Design the housing for the upright spindle of a welding positioner. Heights are from the upper face of the welded head's top plate.

It holds two 6016 bearings (80 x 125 x 22) with their upper faces at -14 and -84, a loose spacer ring between them, and a DIN 472 circlip for a 125 mm bore above. The top plate has a 137.4 mm hole. The head's floor, from -146 to -138, has one of 122.4 mm. The head's side plates are 139 mm apart, and its rear plate stands 69 mm behind the spindle's axis. Overhead, a 260 mm faceplate turns with its underside at +10, and a 120 mm spindle flange reaches down to -6.

The head tilts by up to 90°. There, with the drive at its rated torque, the upper bearing brings 4 kN sideways and the lower 3.5 kN; upright, the stack brings 1.4 kN downwards. Spatter and grinding dust fall from above. Quantity: 300 a year.

Both bearings must share one axis, so one piece turned from S355 tube carries both seats, ground to H7 in a single holding. The seats are 125 mm; the bore between and beyond them is 0.4 mm larger, so that only the seats need grinding. Below the lower bearing the bore narrows to 110 mm, and this shoulder takes the 1.4 kN. A 129 mm groove for the circlip closes the stack.

Between the head's sides there is room for 137 mm outside. That leaves 6 mm of wall at the seats and 4 mm at the groove.

Welding heat would distort finished seats. The housing is therefore welded only at its 122 mm nose, 40 mm below the shoulder, while a 150 mm collar rests on the top plate. The step above the nose lies at -136, 2 mm over the floor. A welded head can come out 1 mm shorter there, and with a step at -138 the collar would then hang 1 mm clear of the plate. The collar's rim ends 2 mm under the faceplate, a narrow gap for spatter.

The model, in OpenSCAD:

```openscad
// Bearing housing.

$fn = 360;

HEAD_T = 8;
HEAD_BOTTOM = 164;
HEAD_TOP = 310;
HOUSING_D = 137;
HOUSING_COLLAR = 150;
HOUSING_TOP = 318;
HOUSING_NOSE = 122;
HOUSING_BORE = 110;
HOUSING_STEP = HEAD_BOTTOM + HEAD_T + 2;  // clear of the head's floor, so that the collar seats in a short head too
BEARING_D = 125;
BEARING_W = 22;
BEARING_TOP = 296;
BEARING_SPAN = 70;
BEARING_SEAT = BEARING_TOP - BEARING_W - BEARING_SPAN;
CIRCLIP_GROOVE = 129;
CIRCLIP_GROOVE_W = 4.15;
SEAT_OVERHANG = 3;
SEAT_RELIEF = 0.4;
UNDERCUT = 3;

// Half sections as [diameter, z]
HOUSING_OUTSIDE = [
    [HOUSING_NOSE - 2, HEAD_BOTTOM],
    [HOUSING_NOSE, HEAD_BOTTOM + 1],
    [HOUSING_NOSE, HOUSING_STEP],
    [HOUSING_D - 2, HOUSING_STEP],
    [HOUSING_D, HOUSING_STEP + 1],
    [HOUSING_D, HEAD_TOP],
    [HOUSING_COLLAR, HEAD_TOP],
    [HOUSING_COLLAR, HOUSING_TOP - 1],
    [HOUSING_COLLAR - 2, HOUSING_TOP]
];
HOUSING_RELIEF = BEARING_D + SEAT_RELIEF;
HOUSING_INSIDE = [
    [BEARING_D + 2, HOUSING_TOP],
    [HOUSING_RELIEF, HOUSING_TOP - 1],
    [HOUSING_RELIEF, BEARING_SEAT],
    [HOUSING_BORE, BEARING_SEAT],
    [HOUSING_BORE, HEAD_BOTTOM]
];
BETWEEN_SEATS = [
    BEARING_SEAT + BEARING_W + SEAT_OVERHANG,
    BEARING_TOP - BEARING_W - SEAT_OVERHANG
];
HOUSING_SEATS = [
    [BEARING_SEAT + UNDERCUT, BETWEEN_SEATS[0]],
    [BETWEEN_SEATS[1], BEARING_TOP]
];

module band(r0, r1, z0, z1) {
    translate([r0, z0])
        square([r1 - r0, z1 - z0]);
}

module housing_section() {
    difference() {
        union() {
            polygon([for (p = concat(HOUSING_OUTSIDE, HOUSING_INSIDE)) [p[0] / 2, p[1]]]);
            for (seat = HOUSING_SEATS)
                band(BEARING_D / 2, HOUSING_D / 2, seat[0], seat[1]);
        }
        band(0, CIRCLIP_GROOVE / 2, BEARING_TOP, BEARING_TOP + CIRCLIP_GROOVE_W);
    }
}

module housing() {
    translate([0, 0, -HEAD_TOP])
        rotate_extrude()
            housing_section();
}

housing();
```
